The door of a plasma cleaner's vacuum chamber shuts on this flange. Dimensions in mm from the seal face's centre, right and up.

- Door: stops metal to metal on the face, over an FKM ring 164.5 x 5.33 that must stay in the flange when the door opens. Air presses it on with 2.3 kN.
- Chamber shell: 150 bore, 156.08 outside, its end 12 behind the face.
- Cradle: 18 behind the face, M6 screws from the rear at (±90, ±60).
- Door hinge strip: on the left edge, three M6 shoulder screws at heights 0 and ±85, 5.5 behind the face.
- Two magnets 12 x 3 at (50, ±92); door sensor M12 x 1 at (95, 90); earthing plunger M6 at (-50, 92), both from the rear.
- Cabinet panel: opening 223.5 x 213.5 round the flange.

Inside are 30 Pa and oxygen plasma. 200 a year.

Two things shape this flange: a seal that stays put and a hard stop for the door. It is 316L, which stands oxygen plasma and welds to the shell. The blank is cut from plate and faced on the lathe, as a flat stop for the door; outline and groove are milled. The ring seals on the groove's floor, where the cutter's marks run across it, so the floor is then polished along the groove to Ra 0.8.

The groove is a dovetail 4.2 mm deep. The 5.33 mm cord is squeezed (5.33 − 4.2) / 5.33 = 21% before the door meets metal. Between rounded lips the throat is 4.9 mm, narrower than the cord, so the ring cannot fall out. A 10 mm notch lets the cutter in and the ring be prised out.

The outline, 222 x 212 mm, gives the round seal four free corners for sensor, magnets, plunger and cradle threads, all outside the vacuum.

At 18 mm thick, 8 mm of metal remains between the groove and the 6 mm deep socket for the shell. The shell is welded from inside, so no crevice opens into the chamber.

CAD program (build123d, mm):

```python
"""Chamber flange. The seal face is z = 0."""

import math
from build123d import *

DOWN = (Align.CENTER, Align.CENTER, Align.MAX)
RIGHT = (1, 0, 0)
LEFT = (-1, 0, 0)
ABOVE = (0, 0, 1)


def corners(a, b, at=(0, 0)):
    """The four corners of a rectangle with half sides a and b."""
    return [(at[0] + i * a, at[1] + j * b) for i, j in ((-1, -1), (1, -1), (1, 1), (-1, 1))]


PLATE = 3.04
PITCH = {3: 0.5, 4: 0.7, 5: 0.8, 6: 1, 8: 1.25, 10: 1.5}
BORE = 150
SHELL_R = BORE / 2 + PLATE
SEAL_Y = -15  # the seal face's place in the cabinet, where y runs rearward from the front panel's face
FLANGE_W, FLANGE_H, FLANGE_T, FLANGE_R, FLANGE_SOCKET, FLANGE_MOUTH = 222, 212, 18, 1.5, 6, 1
DOOR_RING = (164.5, 5.33)  # AS568-363
DOVETAIL_W, DOVETAIL_H, DOVETAIL_ANGLE, DOVETAIL_R, DOVETAIL_LIP, DOVETAIL_NOTCH = 9.2, 4.2, 60, 0.1, 0.4, 10
DOVETAIL_MOUTH = DOVETAIL_W - 2 * DOVETAIL_H / math.tan(math.radians(DOVETAIL_ANGLE))  # before its lips are rounded
WELD_PLAY = 0.2  # round what is set into a hole and welded
SOCKET_D = 2 * (SHELL_R + WELD_PLAY)
STRIP_THREAD = 13.5
CRADLE_SCREWS = corners(90, 60)
SENSOR_AT = (95, 90)
SENSOR_M = 12
STRIP_SCREWS, STRIP_SCREW_Y = (-85, 0, 85), -9.5  # in the flange's edge
SHOULDER_M = 6
CATCH_AT, MAGNET_D, MAGNET_T = [(50, -92), (50, 92)], 12, 3  # facing magnets hold the door on its seal with 26 N
MAGNET_SEAT, MAGNET_DEEP = MAGNET_D + 0.2, MAGNET_T + 0.2
CONTACT_AT = (-50, 92)
CONTACT_M = 6


def on(at, way, x_way=None):
    """A place whose z points along way; on the flange's edges its y points toward the door."""
    way = Vector(way)
    return Plane(at, x_dir=x_way or (Vector(ABOVE).cross(way) if abs(way.Z) < 1 else RIGHT), z_dir=way).location


def round_bar(d, z0, z1, at=((0, 0),), mode=Mode.ADD):
    with Locations(*[(x, y, (z0 + z1) / 2) for x, y in at]):
        Cylinder(d / 2, abs(z1 - z0), mode=mode)


def bore(d, z0, z1, at=((0, 0),)):
    round_bar(d, z0, z1, at, Mode.SUBTRACT)


def drill(places, d, depth):
    """Holes that go down each place's z."""
    with Locations(*places):
        Cylinder(d / 2, depth, align=DOWN, mode=Mode.SUBTRACT)


def tap(places, d, depth):
    """Blind threads, with the core hole two pitches deeper."""
    drill(places, d, depth)
    drill(places, d - PITCH[d], depth + 2 * PITCH[d])


r, root = sum(DOOR_RING) / 2, DOVETAIL_W / 2
flank = [(root, -DOVETAIL_H), (DOVETAIL_MOUTH / 2, 0), (root, 0), (root, 1)]
with BuildPart() as flange:
    with BuildSketch():
        RectangleRounded(FLANGE_W, FLANGE_H, FLANGE_R)
        Circle(BORE / 2, mode=Mode.SUBTRACT)
    extrude(amount=-FLANGE_T)
    chamfer(flange.faces().sort_by(Axis.Z)[-1].inner_wires().edges(), FLANGE_MOUTH)
    bore(SOCKET_D, -FLANGE_T, FLANGE_SOCKET - FLANGE_T)
    with BuildSketch(Plane.XZ) as dovetail:
        Polygon(*[(r + x, z) for x, z in flank], *[(r - x, z) for x, z in flank[::-1]], align=None)
        fillet(dovetail.vertices().sort_by_distance((r, 0))[:2], DOVETAIL_LIP)
        fillet(dovetail.vertices().group_by(Axis.Y)[0], DOVETAIL_R)
    revolve(axis=Axis.Z, mode=Mode.SUBTRACT)
    drill([(0, r, 0)], DOVETAIL_NOTCH, DOVETAIL_H)  # lets the cutter in and the ring out
    bore(6, -FLANGE_T, 0, CRADLE_SCREWS)
    tap([on((-FLANGE_W / 2, y, SEAL_Y - STRIP_SCREW_Y), LEFT) for y in STRIP_SCREWS], SHOULDER_M, STRIP_THREAD)
    drill(CATCH_AT, MAGNET_SEAT, MAGNET_DEEP)
    bore(SENSOR_M, -FLANGE_T, 0, [SENSOR_AT])
    bore(CONTACT_M, -FLANGE_T, 0, [CONTACT_AT])

result = flange.part
```
